A ball screw inside a hollow actuator rod needs its free end steadied, or it whips at 3,000 rpm.

- The screw ends in an 8 mm journal. Datum: the 12 mm shoulder behind the journal, its edge chamfered 0.5 mm. A circlip's near face is 7 mm ahead of it; the clip's lugs reach 7 mm from the axis on one side.
- The rod's bore is 15 H8 and slides over this part, 300 mm at 500 mm/s.
- The screw stands 374 mm out of its nut and droops 0.14 mm under its own weight when horizontal. The part should bear before that.
- The rod is closed at its front, so trapped air must pass.
- Load: a few newtons, with a little grease.
- 1,200 pieces a year.

Acetal slides on steel with little grease and won't score the rod's bore. The part is a plain ring, so it is turned from bar and then drilled.

Outside it is 14.9 mm and its bore is 8.06 mm. The two gaps let the screw drop 0.05 + 0.03 = 0.08 mm, less than its 0.14 mm droop, so the ring carries a horizontal screw. On a vertical one it acts only after the screw starts to bow.

It is 6.7 mm long, which leaves 0.3 mm between shoulder and circlip, so it can turn freely.

Two 1.5 mm holes on an 11.5 mm circle let the air through. Their outer part stays open past the shoulder. They lie opposite each other, so the circlip's lugs can cover only one. Both ends have 0.5 mm chamfers, inside and out, to lead the ring onto the journal and into the bore.

The model, in CadQuery:

```python
"""Tip support."""

import cadquery as cq

LEAD_IN = 0.5
SUPPORT_D, SUPPORT_BORE, SUPPORT_L = 14.9, 8.06, 6.7
VENT_D, VENT_PCD, VENTS = 1.5, 11.5, 2  # the air in the rod passes the support through these

support = (
    cq.Workplane("XY")
    .circle(SUPPORT_D / 2)
    .circle(SUPPORT_BORE / 2)
    .extrude(SUPPORT_L)
    .edges("%CIRCLE")
    .chamfer(LEAD_IN)
    .faces(">Z")
    .workplane(origin=(0, 0, 0))
    .polarArray(VENT_PCD / 2, 0, 360, VENTS)
    .hole(VENT_D)
)

result = support
```
